- Fixed jaw of a mains terminal; it also carries about 10 mA into a circuit board. Two per meter, 200,000 a year.
- Datum: on the board's upper face, midway between two 1.9 holes that are 3.6 apart along y. x points away from the board, which is 1.6 thick.
- A clamp screw's axis crosses at x = 4.0, y = 8.9. Its tip presses one face; a steel cage, 6 wide inside, presses the wire on the other with 930 N.
- Plastic seats back the jaw on both sides of the cage, at y = 4.3 to 5.7 and 12.1 to 13.3, with 6.4 clear between them.
- A screwdriver may push with 100 N along the screw. The solder joints must not carry it.
- Indoor air, -25 to 55 °C.

A flat blank does the whole job, so there is nothing to bend. Half-hard C260 brass conducts, solders once tinned, and is strong enough at 1 mm.

The blade is 5 mm wide, which leaves 0.5 at each side inside the cage. It runs to y = 13.3 and so rests on both plastic seats. As a beam over 6.4 mm, it sees 100 x 6.4 / 4 / 0.83 = 190 MPa under the screwdriver, within half-hard brass, and the seats take the push.

Two pins, 1.5 x 1 mm, measure 1.8 across their corners and enter the 1.9 holes. They are 2.4 mm long, to show 0.8 below the board for solder. Between blade and pins the foot is 5.1 mm wide and stands on the board. Corners are rounded to 0.3 mm, but the two inner roots of the pins only to 0.1 mm. A radius of 0.3 there catches the rims of the holes: the foot then stands 0.12 mm off the board and the pins show only 0.7. With 0.1 it stands within 0.01 mm of the board.

CAD program (CadQuery, mm):

```python
"""Terminal tab. The fixed jaw of a mains terminal; the case seats it at both sides of the cage, and its two pins are soldered in.
The origin lies midway between the pins in y, at half the thickness, and 4 mm above the board's upper face; x points toward the board."""

import cadquery as cq

WIDTH = 18
PLAY = 0.2
MIDDLE = WIDTH / 2
TERMINAL_H = 42.6
CAGE_L = 6
TAB_W, TAB_T, TAB_R, TAB_SEAT = 5, 1, 0.3, 1.2
TAB_ROOT_R = 0.1  # at the pins' inner roots: more would catch the rims of the holes and lift the foot off the board
TAB_LEG_H = 33.7
TAB_PIN = 1.5
TAB_PITCH = 3.6
POCKET_TOP = TERMINAL_H + CAGE_L / 2 + PLAY
TAB_TIP = POCKET_TOP + TAB_SEAT
MAIN_Z = 3.4
MAIN_T = 1.6
LEAD_OUT = 0.8
MAIN_TOP, LEAD_END = MAIN_Z + MAIN_T, MIDDLE - MAIN_Z + LEAD_OUT
TAB_FOOT = [(LEAD_END, (TAB_PITCH + TAB_PIN) / 2), (LEAD_END, (TAB_PITCH - TAB_PIN) / 2), (MIDDLE - MAIN_TOP, (TAB_PITCH - TAB_PIN) / 2)]


def both_ends(points):
    """The points as given, then their mirror images across y = 0 on the way back."""
    return [*points, *((d, -h) for d, h in reversed(points))]


def tab_outline():
    tip, leg = TAB_TIP - TAB_LEG_H, (TAB_PITCH + TAB_PIN) / 2
    return [(-TAB_W / 2, -leg), (-TAB_W / 2, tip), (TAB_W / 2, tip), (TAB_W / 2, leg), *both_ends(TAB_FOOT)]


root_x, root_y = TAB_FOOT[-1]
roots = cq.selectors.BoxSelector(  # the edges at the pins' inner roots
    (root_x - TAB_R, -root_y - TAB_R, -TAB_T / 4), (root_x + TAB_R, root_y + TAB_R, TAB_T / 4))

tab = (
    cq.Workplane("XY")
    .polyline(tab_outline())
    .close()
    .extrude(TAB_T / 2, both=True)
    .edges("|Z")
    .edges(-roots)
    .fillet(TAB_R)
    .edges(roots)
    .fillet(TAB_ROOT_R)
)

result = tab
```
